A motor's rating data must stay readable on its round steel frame, 84 mm in radius, in a damp plant room. Four round-head rivets, with 2.15 mm shanks and 3.5 mm heads, fix the plate; they stand on one girth line at 19° and 31° to either side of the plate's middle. The text needs a field about 60 mm long along the motor. Hands will brush past the edges. There is no load beyond the fan's air and the motor's vibration. One goes on each of 2,000 motors a year.

Thin aluminium does not rust and takes paint, so the plate is 0.5 mm 5052-H32, laser cut and rolled to the frame's 84 mm radius. Rolled first, it lies flat on the frame without the rivets having to pull it down.

It is 64 mm long. Its corners end 30° either side of the middle, but the outer rivets stand at 31°. The two edges therefore bow outward to 34° at the rivet line, which leaves 3° × 84 mm = 4.4 mm from hole centre to edge without making the whole plate longer round the frame.

The holes are 2.5 mm: loose on the 2.15 mm shanks, and still covered by the heads with 0.3 mm to spare when the plate sits off centre. Corners are rounded by 4 mm. The outer edge is brushed to a 0.2 mm radius, since sheet this thin would otherwise cut a hand.

The model, in CadQuery:

```python
"""Motor nameplate. Bent to the frame, whose axis lies under z = 0."""

import math
import cadquery as cq

BRUSHED = 0.2  # break of the cut edges of thin sheet
PLATE_T = 0.5
MOTOR_R = 84
RATING_W = 64
RATING_ARC = 30
RATING_CROWN = 34
RIVET_ARCS, PLATE_CORNER = (-31, -19, 19, 31), 4
RIVET_CLEAR = 2.5
BOX_SIZE = (71, 99)


def frame_skin(r):
    """A cylinder about the motor's axis, in the plate's own axes; BOX_SIZE only makes it longer than the plate."""
    axis = cq.Plane(origin=(0, 0, -MOTOR_R), xDir=(0, 0, -1), normal=(1, 0, 0))
    return cq.Workplane(axis).cylinder(2 * BOX_SIZE[0], r)


side = MOTOR_R * math.sin(math.radians(RATING_ARC))
crown = MOTOR_R * math.sin(math.radians(RATING_CROWN))
form = (
    cq.Workplane("XY", origin=(0, 0, PLATE_T))
    .moveTo(-RATING_W / 2, -side)
    .threePointArc((0, -crown), (RATING_W / 2, -side))
    .lineTo(RATING_W / 2, side)
    .threePointArc((0, crown), (-RATING_W / 2, side))
    .close()
    .extrude(MOTOR_R / 2, both=True)
    .edges("|Z")
    .fillet(PLATE_CORNER)
    .intersect(frame_skin(MOTOR_R))
)

plate = cq.Workplane(obj=form.faces(">Z").val().thicken(PLATE_T))
plate = plate.faces().sort(lambda f: f.Area())[-1].edges().fillet(BRUSHED)
for arc in RIVET_ARCS:
    rivet = cq.Workplane("XY").cylinder(4, RIVET_CLEAR / 2)
    plate = plate.cut(rivet.rotate((0, 0, -MOTOR_R), (1, 0, -MOTOR_R), arc))

result = plate
```
